A robot's teaching handle has ten keys, worked with gloves on. This part is what the fingers press, and it keeps dust off the switches beneath.

- Circuit board behind it: 41 mm wide, with low switches under the key centres. Depths count from its face.
- Key centres from the pad's middle: two at x = ±9.5 in the rows y = ±21; three at x = 0 and ±14 in the rows y = ±7. One outer key is round, so that it can be found by touch.
- Cover in front: its back face is at 2.7 mm. Its outer face is curved, at about 9.3 mm in the middle and 8.2 mm at the sides. Its openings can follow the keys.
- Keys should stand at least 2 mm proud and spring back by themselves.
- Room: 42 x 60 mm.
- 200 a year, handled daily in a welding shop.

One silicone moulding makes all ten keys, their springs and the dust barrier. Loose keys would need ten springs and leave ten gaps.

The mat is 41 x 58 mm and 2.7 mm thick, so it just fills the gap between board and cover. That alone would hold it without squeezing it, which isn't enough to keep dust out: a flat mat moulded 0.1 mm too thin lies loose, and dust creeps under its rim. So a bead 0.3 mm high and 0.5 mm wide runs all round the back of the rim, and the cover presses it onto the board. A mat 0.1 mm too thin still has 0.2 mm to be squeezed. The keys rise to 11.7 mm, which is 2.4 mm above the cover in the middle and about 3.5 mm at the sides, and their tops are rounded by 0.8 mm.

Behind each key the mat is hollowed 2.2 mm deep, and 1.3 mm wider than the key all round. That makes room for the switch and leaves a 0.5 mm web, on which the key sinks and returns. In a closed hollow the air under a small key has no way out: sinking 0.5 mm takes nearly a fifth of its room, which stiffens the key, and once some air has leaked away, suction hinders the return. So channels 2 mm wide and 0.3 mm deep run across the mat's back and join all the hollows, and the same key then takes little more than 1% of the shared room. They stop short of the outer edge, so that they let no dust in.

The narrow width has a price: the small keys are only 8.5 mm wide, and the round one 8.5 mm across. With small keys of 9.5 mm and a round one of 10 mm, the rim beside them would be 0.45 and 0.2 mm. That is too little to keep dust out: the board is no wider than the mat, so a shift of 0.2 mm would open the round key's hollow at the board's edge. At 8.5 mm the rim is 0.95 mm, which also leaves room for the bead. The bead stands 0.25 mm in from the mat's edge, so that such a shift leaves it wholly on the board. The cover's designer is asked for openings to match, 9.1 mm wide, which leaves 0.3 mm round each of these keys. Between the two wide keys of a row the hollows just run together, so pressing one can tug slightly at the other.

The model, in CadQuery, with the bead drawn unsqueezed:

```python
"""Key mat. The board's face is at y = 15.8 and the keys point to +y.
The pad's middle is at x = 0, z = 89; the brief's y runs along z here."""

import cadquery as cq

KEY_ROWS = (68, 82, 96, 110)
KEY_PITCH = 14
KEY_TOP = 27.5
MAT_Y = 15.8
MAT = 2.7
KEY_WEB, KEY_WEB_SPAN = 0.5, 1.3  # the skin on which a key sinks
CHANNEL, CHANNEL_DEPTH = 2, 0.3  # air channels between the hollows
BEAD, BEAD_HEIGHT, BEAD_INSET = 0.5, 0.3, 0.25  # dust seal round the back; the inset is from the mat's edge


def key_blocks(top, grow=0.0):
    """Two wide keys, two rows of three (one of them round), two wide keys."""
    plane = cq.Workplane("XZ", origin=(0, top, 0))
    depth = top - MAT_Y
    low = (True, True, False)
    wide = (
        plane.pushPoints(WIDE_KEYS)
        .box(16.5 + 2 * grow, 10.5 + 2 * grow, depth, centered=low)
        .edges("|Y")
        .sort(lambda e: (e.Center() - cq.Vector(0, 0, KEYS_MID)).Length)[-4:]
        .fillet(7 + grow)  # only the four outermost corners are round
    )
    small = (
        plane.pushPoints(SMALL_KEYS[1:])
        .box(8.5 + 2 * grow, 8.5 + 2 * grow, depth, centered=low)
        .edges("|Y")
        .fillet(2 + grow)
    )
    single = plane.pushPoints(SMALL_KEYS[:1]).circle(4.25 + grow).extrude(depth)
    return wide.union(small).union(single)


def mat_block(top, depth, inset=0.0):
    """The mat's rounded outline, drawn in by the inset, from top towards the board."""
    return (
        cq.Workplane("XZ", origin=(0, top, KEYS_MID))
        .rect(MAT_SIZE[0] - 2 * inset, MAT_SIZE[1] - 2 * inset)
        .extrude(depth)
        .edges("|Y")
        .fillet(3 - inset)
    )


WIDE_KEYS = [(x, z) for z in KEY_ROWS[::3] for x in (9.5, -9.5)]
SMALL_KEYS = [(x, z) for z in KEY_ROWS[1:3] for x in (KEY_PITCH, 0, -KEY_PITCH)]
KEYS_MID, MAT_SIZE = sum(KEY_ROWS) / 4, (41, 58)

mat = (
    mat_block(MAT_Y + MAT, MAT)
    .union(key_blocks(KEY_TOP))
    .faces(">Y")
    .edges()
    .fillet(0.8)
)

# each key hangs on a web over its switch
mat = mat.cut(key_blocks(MAT_Y + MAT - KEY_WEB, KEY_WEB_SPAN))

# one channel along each row of small keys, and one across all rows
channel_plane = cq.Workplane("XZ", origin=(0, MAT_Y + CHANNEL_DEPTH, 0))
row_channels = (
    channel_plane.pushPoints([(0, z) for z in KEY_ROWS[1:3]])
    .rect(2 * KEY_PITCH, CHANNEL)
    .extrude(CHANNEL_DEPTH)
)
cross_channel = (
    channel_plane.center(0, KEYS_MID)
    .rect(CHANNEL, KEY_ROWS[-1] - KEY_ROWS[0])
    .extrude(CHANNEL_DEPTH)
)
mat = mat.cut(row_channels).cut(cross_channel)

# the bead, unsqueezed, reaches past the board's face
bead = mat_block(MAT_Y, BEAD_HEIGHT, BEAD_INSET).cut(
    mat_block(MAT_Y, BEAD_HEIGHT, BEAD_INSET + BEAD)
)

result = mat.union(bead)
```
